Design the face of a research robot's head. It has no camera or lamp behind it; it gives the robot a clean, glossy front and closes the skull.

Datum: head's middle plane, y back from the neck's axis, z up from the head's lower end.

- Seen from the side, the seam with the skull follows a curve through (y, z) = (-60, 32), (-63, 72), (-54, 108), (-26, 138), (14, 158) and (60, 168), on both sides. The skull's own edge is drawn back from it by 0.15 mm, to the rear and downward. The surfaces must run on smoothly there; the skull is up to 130 mm wide.
- The skull has an inner boss on each side, with its end at x = ±55, y = -38, z = 100. A 2.9 mm tapping screw comes through it from outside.
- Head no taller than 200 mm, and no further forward than 110 mm.
- 50 a year, no moulds; light, and able to come off for repainting.

A curved, glossy shell at 50 a year without a mould is a job for nylon powder printing, then paint. The wall is 2 mm throughout, enough for a cover that carries nothing.

The outside is one smooth body with the skull, cut along the given seam. It ends 95 mm forward and 183 mm up. The visor's edge is drawn back from the seam by 0.15 mm in y and in z, as the skull's is, so a gap of 0.3 mm in each direction remains for paint and printing error.

Screws through the face would spoil it. Two lugs, 7 mm thick and 12 mm high, reach back inside the skull and lie against its bosses at x = ±55. Each has a 2.3 mm hole right through for the tapping screw. The visor slides on from the front, and two screws at the sides release it.

CAD program (CadQuery, mm):

```python
"""Visor. The glossy face; two lugs reach back inside the skull. Here z counts from the robot's waist: the head's lower end is at z = 368."""

import math
import cadquery as cq

WALL = 2  # of the printed covers
HEAD_ROWS = [(368, 20, -65, -30, 2.3), (379, 33, -74, -13, 2.3), (398, 45, -81, 8, 2.3), (428, 56, -89, 33, 2.3), (458, 63, -94, 44, 2.3), (551, 65, -95, 46, 2.3)]
CROWN = 62
VISOR_SEAM = [(-50, 355), (-60, 400), (-63, 440), (-54, 476), (-26, 506), (14, 526), (60, 536)]
VISOR_BOLT = (-38, 468)
VISOR_LUG = (48, 55)


def loft_section(z, x0, x1, y0, y1, n, mid):
    """The level outline at z: x0 to x1 wide at depth mid, y0 to y1 deep. n: 2 an ellipse, 3 full, 6 nearly square."""
    x, half, edges = (x0 + x1) / 2, (x1 - x0) / 2, []
    for high in (y1 - mid, y0 - mid):
        turns = [k * math.pi / 400 for k in range(401)]
        rise = [abs(math.sin(t)) ** (2 / n) if 0 < k < 400 else 0 for k, t in enumerate(turns)]
        fine = [cq.Vector(x + half * math.copysign(abs(math.cos(t)) ** (2 / n), math.cos(t)), mid + high * r, z) for t, r in zip(turns, rise)]
        run = [0]
        for a, b in zip(fine, fine[1:]):
            run.append(run[-1] + (b - a).Length)
        points = [fine[0]]
        for k in range(1, 12):
            s = run[-1] * k / 12
            i = max(j for j, length in enumerate(run) if length <= s)
            points.append(fine[i] + (fine[i + 1] - fine[i]) * ((s - run[i]) / (run[i + 1] - run[i])))
        points.append(fine[-1])
        ways = [cq.Vector(0, way * high, 0).normalized() * (run[-1] / 12) for way in (1, -1)]
        edges.append(cq.Edge.makeSpline(points, tangents=ways, parameters=list(range(13)), scale=False))
    return cq.Wire.assembleEdges(edges)


def closing_rows(row, depth):
    """Rows that close the upper end with a dome over depth, from the top down."""
    z, x0, x1, y0, y1, n, mid = row
    x, rows = (x0 + x1) / 2, []
    for f in (0.06, 0.12, 0.2, 0.3, 0.4, 0.5, 0.6, 0.7, 0.8, 0.87, 0.93, 0.97, 0.99, 1):
        rows.append((z - depth * (1 - math.sqrt(1 - f * f)), x + (x0 - x) * f, x + (x1 - x) * f, mid + (y0 - mid) * f, mid + (y1 - mid) * f, n, mid))
    return rows


def evened(rows):
    """Rows at even steps, on curves that pass through the given ones and never overshoot them."""
    steps = [math.hypot(b[0] - a[0], max(abs(v - u) for u, v in zip(a[1:5], b[1:5]))) for a, b in zip(rows, rows[1:])]
    rates = [[(v - u) / h for u, v in zip(a, b)] for a, b, h in zip(rows, rows[1:], steps)]
    slopes = [rates[0], *([2 * p * q / (p + q) if p * q > 0 else 0 for p, q in zip(a, b)] for a, b in zip(rates, rates[1:])), rates[-1]]
    out, count = [], min(max(round(sum(steps) / 13), 12), 30)
    for i in range(count):
        s, k = i * sum(steps) / (count - 1), 0
        while k < len(steps) - 1 and s > steps[k]:
            s, k = s - steps[k], k + 1
        t, h = s / steps[k], steps[k]
        out.append([(1 + 2 * t) * (1 - t) ** 2 * a + t * (1 - t) ** 2 * h * p + t * t * (3 - 2 * t) * b + t * t * (t - 1) * h * q
                    for a, b, p, q in zip(rows[k], rows[k + 1], slopes[k], slopes[k + 1])])
    return out


def head_body(wall=0.0):
    """The head as a smooth solid. With wall: the room inside it."""
    rows = [(z, -w, w, front, back, n, (front + back) / 2) for z, w, front, back, n in HEAD_ROWS]
    near = [(rows[max(k - 1, 0)], rows[min(k + 1, len(rows) - 1)]) for k in range(len(rows))]
    rows = [(r[0], *(r[i] + wall * math.hypot(1, (b[i] - a[i]) / (b[0] - a[0])) * (1 if i % 2 else -1) for i in range(1, 5)), *r[5:]) for r, (a, b) in zip(rows, near)]
    bottom = (rows[0][0] + wall, *rows[0][1:])
    top = (rows[-1][0] - wall, *rows[-1][1:])
    rows = [bottom, *rows[1:-1], *reversed(closing_rows(top, CROWN - wall))]
    return cq.Workplane(obj=cq.Solid.makeLoft([loft_section(*r) for r in evened(rows)]))


def visor_side(shift=0.0):
    """The visor's side view, in front of the seam, right across the head."""
    return (
        cq.Workplane("YZ")
        .spline([(y + shift, z - shift) for y, z in VISOR_SEAM])
        .lineTo(VISOR_SEAM[-1][0], 600)
        .lineTo(-150, 600)
        .lineTo(-150, VISOR_SEAM[0][1])
        .close()
        .extrude(100, both=True)
    )


lug_y = (-110, VISOR_BOLT[0] + 6)
lug_x = sum(VISOR_LUG) / 2
lugs = (
    cq.Workplane("XY", origin=(0, sum(lug_y) / 2, VISOR_BOLT[1]))
    .pushPoints([(-lug_x, 0), (lug_x, 0)])
    .box(VISOR_LUG[1] - VISOR_LUG[0], lug_y[1] - lug_y[0], 12)
    .intersect(head_body(WALL / 2))
)

bolt_holes = cq.Workplane("YZ").moveTo(*VISOR_BOLT).circle(2.3 / 2).extrude(VISOR_LUG[1], both=True)

visor = (
    visor_side(-0.15)
    .intersect(head_body())
    .cut(head_body(WALL))
    .union(lugs)
    .cut(bolt_holes)
)

result = visor
```
